- Flange of a short beam that belongs to the removable nose of a hexagonal frame. It is bolted to the rest of the frame at a splice.
- Datum: the splice plane. The other half of the beam ends 2 mm beyond it.
- A strap as wide as the beam bridges the splice, with M16 bolts at 35 and 110 mm from the datum and ±50 mm across.
- The beam's centre line meets the nose beam's 1015.2 mm from the datum, at an inside corner of 120°. That flange is 175 mm wide.
- Payload feet use M16 at 370 and 650 mm, ±50 mm across.
- Force through the splice: 25 kN in each flange, both ways.
- Left and right beams are needed, each with an upper and a lower flange: 24 pieces a year.

All 25 kN leaves this flange through four bolts, 6.3 kN each. The full force still runs in the flat at the bolt row farther from the splice. With 8 mm of thickness that row leaves (175 − 35) × 8 = 1120 mm², so the stress is 22 MPa, light work for mild steel S235.

The splice end is cut square and stops 2 mm short of the datum. Together with the other half's 2 mm this leaves a gap of 4 mm, so the halves never touch before the holes line up. From the first bolts to the edge there are 33 mm.

The other end is sawn 30° off square and meets the nose's flange along the corner's bisector.

The piece is flat and plain on both faces. Turned over, it gives the opposite hand, so left and right need only one part: two saw cuts, then eight 17.5 mm holes drilled after welding.

CAD program (build123d, mm):

```python
"""Stub flange. x = 0 is the middle of the whole beam; the splice plane lies at x = -330, and this piece runs from there toward -x."""

import math
from build123d import *

def sin(a):
    return math.sin(math.radians(a))


def cos(a):
    return math.cos(math.radians(a))


def tan(a):
    return math.tan(math.radians(a))


CLEAR = {4: 4.5, 5: 5.5, 6: 6.6, 10: 11, 12: 13.5, 16: 17.5, 20: 22}  # ISO 273 clearance holes
BEAM_H, BEAM_W, BEAM_T, WEB_T, LIGHT_W = 175, 175, 8, 6, 100  # H sections welded from flats
WEB_H = BEAM_H - 2 * BEAM_T
FRAME_TOP, DECK_TOP = 2100, 1140
LONG_R, NOSE_R, CROSS_R = 1350, 1840, 720  # centre lines of the beams
TIE_R = 1590
SPLICE_AT, SPLICE_GAP = 330, 4  # one nose comes off for the road
STRAP_HOLES = (-110, -35, 35, 110)
GAUGE = 50
FISH_HOLES = (-80, -30, 30, 80)
FISH_ROW = 30
POST_BOLT = 45
CAP_T = 15
DOUBLER = (80, 15)  # over each post, on both sides of the web, it takes the bolts' pull off the thin flange
PAYLOAD_HOLES, NOSE_HOLES = (700, 980), (-250, 250)  # for M16: lifting eyes, then a cabin's feet, which stand 25 high to clear the splices
POST_L = FRAME_TOP - BEAM_H - CAP_T - DECK_TOP
DECK_R = 700
DECK_W = 125
JOIST_HOLES = (-300, 300)
JOIST_GAUGE = 28
RIB_AT = (BEAM_H - BEAM_T) / 2  # a rib under each flange of a post
JOIST_R = -100


def outline(points, plane=Plane.XY):
    area = sum(a[0] * b[1] - a[1] * b[0] for a, b in zip(points, [*points[1:], points[0]]))
    with BuildSketch(plane) as sketch:
        Polygon(*(points if area > 0 else points[::-1]), align=None)
    return sketch.sketch


def at(points, z=0, flip=False):
    return [Location((x, y, z), (180 * flip, 0, 0)) for x, y in points]


def about(size):
    return -size / 2, size / 2


def reach(r, other):
    """Half the length of a beam that lies r from the centre, between two that lie other from it at 60 degrees."""
    return (other - r * cos(60)) / sin(60)


def rows(stations, gauge):
    return [(x, y) for x in stations for y in (-gauge, gauge)]


def flat(start, end, width, height, mitres=(0, 0), holes=()):
    """A sawn flat along x, +y toward the machine's middle. Its holes go through the thin way."""
    return dict(start=start, end=end, width=width, height=height, mitres=mitres, holes=holes)


LONG_HALF, NOSE_HALF = reach(LONG_R, NOSE_R), reach(NOSE_R, LONG_R)
INNER_EDGE, INNER_WEB = LONG_R - BEAM_W / 2, LONG_R - WEB_T / 2
LONG_HOLES = rows([s * x for s in (-1, 1) for x in (POST_BOLT, *PAYLOAD_HOLES)], GAUGE)
SPLICED_FLANGE = LONG_HOLES + rows([x - SPLICE_AT for x in STRAP_HOLES], GAUGE)
SPLICED_WEB = rows([x - SPLICE_AT for x in FISH_HOLES], FISH_ROW)
CUT_START, STUB_END = -SPLICE_AT + SPLICE_GAP / 2, -SPLICE_AT - SPLICE_GAP / 2
DOUBLER_AT = (WEB_T + DOUBLER[0]) / 2
RIB_ROOT = (DECK_R + WEB_T / 2 - RIB_AT * sin(60)) / cos(60)
FLATS = {
    "Long flange": flat(*about(2 * LONG_HALF), BEAM_W, BEAM_T, (30, -30), LONG_HOLES),
    "Long web": flat(*about(2 * LONG_HALF), WEB_T, WEB_H, (30, -30)),
    "Spliced flange": flat(CUT_START, LONG_HALF, BEAM_W, BEAM_T, (0, -30), [h for h in SPLICED_FLANGE if h[0] > CUT_START]),
    "Spliced web": flat(CUT_START, LONG_HALF, WEB_T, WEB_H, (0, -30), [h for h in SPLICED_WEB if h[0] > CUT_START]),
    "Stub flange": flat(-LONG_HALF, STUB_END, BEAM_W, BEAM_T, (30, 0), [h for h in SPLICED_FLANGE if h[0] < STUB_END]),
    "Stub web": flat(-LONG_HALF, STUB_END, WEB_T, WEB_H, (30, 0), [h for h in SPLICED_WEB if h[0] < STUB_END]),
    "Nose flange": flat(*about(2 * NOSE_HALF), BEAM_W, BEAM_T, (30, -30), rows(NOSE_HOLES, GAUGE)),
    "Nose web": flat(*about(2 * NOSE_HALF), WEB_T, WEB_H, (30, -30)),
    "Cross flange": flat(*about(2 * reach(CROSS_R, INNER_EDGE)), LIGHT_W, BEAM_T, (-30, 30)),
    "Cross web": flat(*about(2 * reach(CROSS_R, INNER_WEB)), WEB_T, WEB_H, (-30, 30)),
    "Tie flange": flat(*about(2 * reach(TIE_R, INNER_EDGE)), LIGHT_W, BEAM_T, (-30, 30)),
    "Tie web": flat(*about(2 * reach(TIE_R, INNER_WEB)), WEB_T, WEB_H, (-30, 30)),
    "Post flange": flat(0, POST_L, BEAM_W, BEAM_T),
    "Post web": flat(0, POST_L, WEB_T, WEB_H),
    "Deck web": flat(*about(2 * DECK_R * tan(60)), WEB_T, WEB_H, (60, -60)),
    "Joist flange": flat(*about(2 * reach(-JOIST_R, DECK_R - DECK_W / 2)), LIGHT_W, BEAM_T, (-30, 30), rows(JOIST_HOLES, JOIST_GAUGE)),
    "Joist web": flat(*about(2 * reach(-JOIST_R, DECK_R - WEB_T / 2)), WEB_T, WEB_H, (-30, 30)),
    "Flange doubler": flat(*about(2 * reach(LONG_R - DOUBLER_AT, CROSS_R - WEB_T / 2)), *DOUBLER, (-30, 30), [(x, GAUGE - DOUBLER_AT) for x in about(2 * POST_BOLT)]),
    "Deck rib": flat(RIB_ROOT, LONG_R + BEAM_W / 2, BEAM_T, WEB_H, (-60, 0)),
}


def mitred_flat(start, end, width, height, mitres, holes):
    corners = [(x + y * tan(m), y) for x, m, ys in ((start, mitres[0], about(width)[::-1]), (end, mitres[1], about(width))) for y in ys]
    with BuildPart() as bar:
        extrude(outline(corners), height / 2, both=True)
        if holes:
            with Locations(*(at(holes) if width > height else [Location((x, 0, z), (90, 0, 0)) for x, z in holes])):
                Hole(CLEAR[16] / 2)
    return bar.part


result = mitred_flat(**FLATS['Stub flange'])
```
